Design the arm that carries one rear motor of a 2.5 kg quadcopter, 600 a year, flown outdoors by pupils who crash. Measured inward from the motor's axis, the root is clamped between two flat plates by M3 screws at 113.2 and 131.6 mm and located by 2.5 mm pins at 118.4 and 126.4 mm; at 139.7 mm it meets the opposite arm on the aircraft's centre line, to which it runs at 60°. The motor's base is 30 mm across with four M3 screws on a 19 mm circle, at 45° to the arm, and a 5.7 mm screw head turns just below its face; the motor lifts with 25 N, its tip should move no more than 1 mm, and three leads run inward along the top under a cover 10 mm wide.

Stiffness settles the section. At 12 × 6 mm, 25 N on a 113 mm lever moves the tip 0.8 mm; at 5 mm thick it would be about 1.35 mm. The stress at the outer screw is 2,830 / 52.8 = 54 MPa. 7075-T6 is no stiffer than other aluminium, but it takes about 230 N at the tip before it stays bent, and crashes decide that.

It is routed from 6 mm sheet and anodised. The motor end is a 31 mm disc with an 8 mm hole for the turning screw head, and a flare from 17 mm wide runs out into the arm at 42 mm.

A 5 mm slot from 19 to 66 mm takes out about 4 g. It adds about 0.1 mm to the tip's movement, which makes 0.9 mm, still within the 1 mm. The slot stops where the bending is still small: 38 MPa in the two remaining strips. The cover hides it.

The root is mitred along the centre line, 0.15 mm short of it. Pin holes are 2.54 mm, so the arm slips on and off by hand.

The model, in FreeCAD:

```python
"""Rear arm."""

import math

import FreeCAD as App
import Part
from FreeCAD import Vector

REAR_Y = 121
ARM_ANGLE = 60  # from the centre line
M3_CLEAR = 3.2
CUTTER_CORNER = 2  # inside corners of routed sheet
ARM_T = 6
ARM_W, ARM_PAD_D, ARM_FLARE_W, ARM_FLARE_END = 12, 31, 17, 42
ARM_BUTT_GAP = 0.15  # the mitred roots of a pair meet on the centre line
ROOT_INNER_Y, ROOT_OUTER_Y = 7, 23  # two screws an arm
DOWEL_D = 2.5
DOWEL_SLIP = 0.04
ROOT_DOWELS_Y = (11.5, 18.5)
ARM_SLOT_W, ARM_SLOT_START, ARM_SLOT_END = 5, 19, 66  # lightens the arm under its wire cover, where it bends least
MOTOR_PCD, SHAFT_RELIEF_D = 19, 8  # four M3 on the 19 mm motor circle
SLANT = math.tan(math.radians(ARM_ANGLE))


def prism(edges):
    """The closed outline as a solid of the arm's thickness."""
    return Part.Face(Part.Wire(edges)).extrude(Vector(0, 0, ARM_T))


def fillet_corners(shape, corners, radius):
    """Round the upright edges at the corners."""
    points = [Vector(x, y, 0) for x, y in corners]
    edges = [e for e in shape.Edges if any(e.CenterOfMass.distanceToPoint(p) < 0.01 for p in points)]
    return shape.makeFillet(radius, edges)


def hole(x, y, radius):
    return Part.makeCylinder(radius, ARM_T + 2, Vector(x, y, -ARM_T / 2 - 1))


motor_y = REAR_Y

station = lambda y: -(motor_y - y) / math.sin(math.radians(ARM_ANGLE))
root, mitre = station(ARM_BUTT_GAP), ARM_W / 2 / SLANT
z = -ARM_T / 2

# The arm and its flare, closed by the round of the motor pad
pad_r = ARM_PAD_D / 2
neck_x = -math.sqrt(pad_r**2 - (ARM_FLARE_W / 2) ** 2)
neck_corners = [(neck_x, -ARM_FLARE_W / 2), (neck_x, ARM_FLARE_W / 2)]
root_corners = [(root + mitre, -ARM_W / 2), (root - mitre, ARM_W / 2)]
corners = [
    neck_corners[0],
    (-pad_r, -ARM_FLARE_W / 2),
    (-ARM_FLARE_END, -ARM_W / 2),
    *root_corners,
    (-ARM_FLARE_END, ARM_W / 2),
    (-pad_r, ARM_FLARE_W / 2),
    neck_corners[1],
]
points = [Vector(x, y, z) for x, y in corners]
sides = [Part.LineSegment(a, b).toShape() for a, b in zip(points, points[1:])]
pad = Part.Arc(points[-1], Vector(pad_r, 0, z), points[0]).toShape()
arm = prism(sides + [pad])
arm = fillet_corners(arm, root_corners, 1)
arm = fillet_corners(arm, neck_corners, CUTTER_CORNER)

# Slot
slot_r = ARM_SLOT_W / 2
x1, x2 = -ARM_SLOT_END + slot_r, -ARM_SLOT_START - slot_r
a, b = Vector(x1, -slot_r, z), Vector(x2, -slot_r, z)
c, d = Vector(x2, slot_r, z), Vector(x1, slot_r, z)
slot = prism([
    Part.LineSegment(a, b).toShape(),
    Part.Arc(b, Vector(-ARM_SLOT_START, 0, z), c).toShape(),
    Part.LineSegment(c, d).toShape(),
    Part.Arc(d, Vector(-ARM_SLOT_END, 0, z), a).toShape(),
])

# Holes
holes = [hole(0, 0, SHAFT_RELIEF_D / 2)]
for angle in (45, 135, 225, 315):
    t = math.radians(angle)
    holes.append(hole(MOTOR_PCD / 2 * math.cos(t), MOTOR_PCD / 2 * math.sin(t), M3_CLEAR / 2))
for y in (ROOT_INNER_Y, ROOT_OUTER_Y):
    holes.append(hole(station(y), 0, M3_CLEAR / 2))
for y in ROOT_DOWELS_Y:
    holes.append(hole(station(y), 0, (DOWEL_D + DOWEL_SLIP) / 2))

result = arm.cut([slot] + holes)
Part.show(result)
```
